Each end of the robot's two levelling rods swings on an overhung pin, and that pin is yours. Measure from the face of the lug that holds it. The lug has a 35 H7 seat, 14 mm deep, with an M12 thread running on behind it. The rod's bearing is a sealed double-row ball bearing, 35 × 72 × 27 mm. It sits from 8 to 35 mm out, and a loose spacer fills the first 8. The bearing's rings part at a diameter of 53. A pressed cap closes the rod's eye; inside, it is 62 across and its floor is 43 mm out.

Reckon with 7 kN across the bearing, reversing with every move. The inner ring must not creep on the pin, and a fitter must be able to take the joint apart. We need 1,200 a year.

The load acts at the bearing's middle, 21.5 mm from the lug, so the pin sees 7,000 × 21.5 = 150 N m at the lug's face. A 35 mm section with a 13 mm hole has a modulus of about 4,130 mm³, which gives 36 MPa. That is light work for 42CrMo4.

I turn it from bar and grind the two seats. The spigot is 34.96 mm and slides into the lug. It ends 0.5 mm short of the seat's floor, so the pin never bottoms. The bearing seat is 35.015 mm, a light press.

A head of 45 by 7 mm bears on the inner ring and stays inside the 53 mm where the rings part. One M12 screw through the middle draws head, inner ring and spacer solid against the lug, which stops the creep. Its head sinks into a 20 mm counterbore, so the pin ends at 42 mm, 1 mm under the cap's floor. Blackening keeps rust off without spoiling the fits.

The part in FreeCAD (millimetres):

```python
"""Rod pin."""

from math import dist

import FreeCAD as App
import Part
from FreeCAD import Vector

SLIP = 0.04
LIGHT_PRESS = 0.015  # bearing rings that a shoulder holds each way: k5 to m5 on their pins, N7 in the rods' eyes
ROD_BEARING = (35, 72, 27, 53)
PIN_SEAT_DEPTH = 14
EYE_LIP, EYE_GAP = 4, 4


def revolved(profile):
    """A body of revolution about z from its half section (r, z)."""
    points = [Vector(r, 0, z) for r, z in profile]
    face = Part.Face(Part.makePolygon(points + points[:1]))
    return face.revolve(Vector(0, 0, 0), Vector(0, 0, 1), 360)


def stepped(start, outside, inside=(), edge=0.5):
    """The half section of a turned piece. outside and inside: (diameter, z where it ends), both from start; each outer edge is chamfered."""
    def run(steps):
        return [(d / 2, z) for (d, end), begin in zip(steps, [start] + [s[1] for s in steps]) for z in (begin, end)]
    corners = run(outside) + run(inside or [(0, outside[-1][1])])[::-1]
    profile = []
    for a, b, c in zip(corners[-1:] + corners, corners, corners[1:] + corners[:1]):
        convex = (b[0] - a[0]) * (c[1] - b[1]) > (b[1] - a[1]) * (c[0] - b[0])
        if convex and min(dist(a, b), dist(b, c)) < 0.1:  # a cone leads on to a press seat
            profile.append((b[0], b[1] + (1.5 if a[1] == b[1] else -1.5)))
        elif edge and convex and b[0] and min(dist(a, b), dist(b, c)) > 2 * edge:
            profile += [tuple(v + (w - v) * edge / dist(b, n) for v, w in zip(b, n)) for n in (a, c)]
        else:
            profile.append(b)
    return profile


ROD_PIN_HEAD = EYE_GAP + EYE_LIP + ROD_BEARING[2]
ROD_PIN_SEAT = ROD_PIN_HEAD - 6

result = revolved(stepped(
    0.5 - PIN_SEAT_DEPTH,
    [(ROD_BEARING[0] - SLIP, EYE_GAP), (ROD_BEARING[0] + LIGHT_PRESS, ROD_PIN_HEAD), (45, ROD_PIN_HEAD + 7)],
    [(13, ROD_PIN_SEAT), (20, ROD_PIN_HEAD + 7)],
))
Part.show(result)
```
